This buoyancy block fills the space between an underwater vehicle's hull and the foam slab above it, at the stern. Heights are from the hull's axis, and lengths run aft from the block's front plane.

- The hull is 140 mm across. Its rear cap is pulled straight out aft for service, with the block in place.
- The slab's underside is at height 85 mm at the front plane and rises aft at 9°. It ends at 90 mm. The block is bonded to it.
- Motors on both sides limit the width to 200 mm.
- Plugs enter the cap from below, at 62 mm under the axis, and hands must reach them.
- Another float is bonded to each flank and lifts with about 7 N.
- At least 6 N of lift of its own, at 200 m in fresh water (2 MPa).
- 12 a year.

The block is an arch over the hull, so that it uses the room beside the hull as well as above it. It is routed from rigid foam of 200 kg/m³, a grade that crushes at about 3.5 MPa.

The arch has a radius of 72.5 mm, 2.5 mm clear of the hull. Below the axis its sides drop straight, so the cap slides out without catching. The legs are 15.5 mm thick and end 60 mm under the axis, just above the plugs.

The width is 176 mm, 12 mm inside the limit on each side, and the flat flanks give the side floats a good bond. The length of 90 mm matches the slab's end. The top is cut at 9°, so the whole face is glued; over the hull the foam grows from 12.5 to 27 mm.

The volume is about 0.88 litres, which lifts 0.88 x 0.8 x 9.81 = 6.9 N.

CAD program (build123d, mm):

```python
"""Aft float."""

from build123d import *

X = Vector(1, 0, 0)
Y = Vector(0, 1, 0)
FRAME_H = 360
BAR_W = 40
BAR_T = 12
ANGLE_RISE = 19
BEAM_Z = FRAME_H - BAR_W + ANGLE_RISE
DECK_Z = BEAM_Z + BAR_T
HULL_Z = 260
FLOAT_H = 48
FLOAT_REBATE, FLOAT_TAPER = 6, 9
KEEL_R, KEEL_L = 72.5, 90
AFT_KEEL = (176, 145, KEEL_L)
CHEEK_SPAN = 260
CHEEK_DEPTH = 87
KEEL_FILLET = 12


def point(place, p):
    return (place * Pos(p)).position


def way(place, v):
    return point(place, v) - place.position


FLOAT_Z = DECK_Z - FLOAT_REBATE
KEEL_TOP = FLOAT_Z - HULL_Z


def keel_block(width, depth, length, extra=0, cheeks=False):
    """Foam that is bonded under the float and arches over the hull; z runs aft."""
    with BuildPart() as part:
        with BuildSketch() as outline:
            with Locations((0, KEEL_TOP - depth)):
                Rectangle(width, depth + extra, align=(Align.CENTER, Align.MIN))
            if cheeks:
                with Locations((0, KEEL_TOP)):
                    RectangleRounded(CHEEK_SPAN, CHEEK_DEPTH, KEEL_FILLET, align=(Align.CENTER, Align.MAX))
                fillet([v for v in outline.vertices() if abs(v.X) < width / 2 + 1 and abs(v.Y - KEEL_TOP + CHEEK_DEPTH) < 1], KEEL_FILLET)
            Circle(KEEL_R, mode=Mode.SUBTRACT)
            Rectangle(2 * KEEL_R, KEEL_R, align=(Align.CENTER, Align.MAX), mode=Mode.SUBTRACT)
        extrude(amount=length)
    return part.part


block = keel_block(*AFT_KEEL, extra=FLOAT_H)
with BuildPart() as part:
    add(block)
    split(bisect_by=Plane((0, KEEL_TOP, 0), x_dir=X, z_dir=way(Rot(-FLOAT_TAPER, 0, 0), -Y)))

result = part.part
```
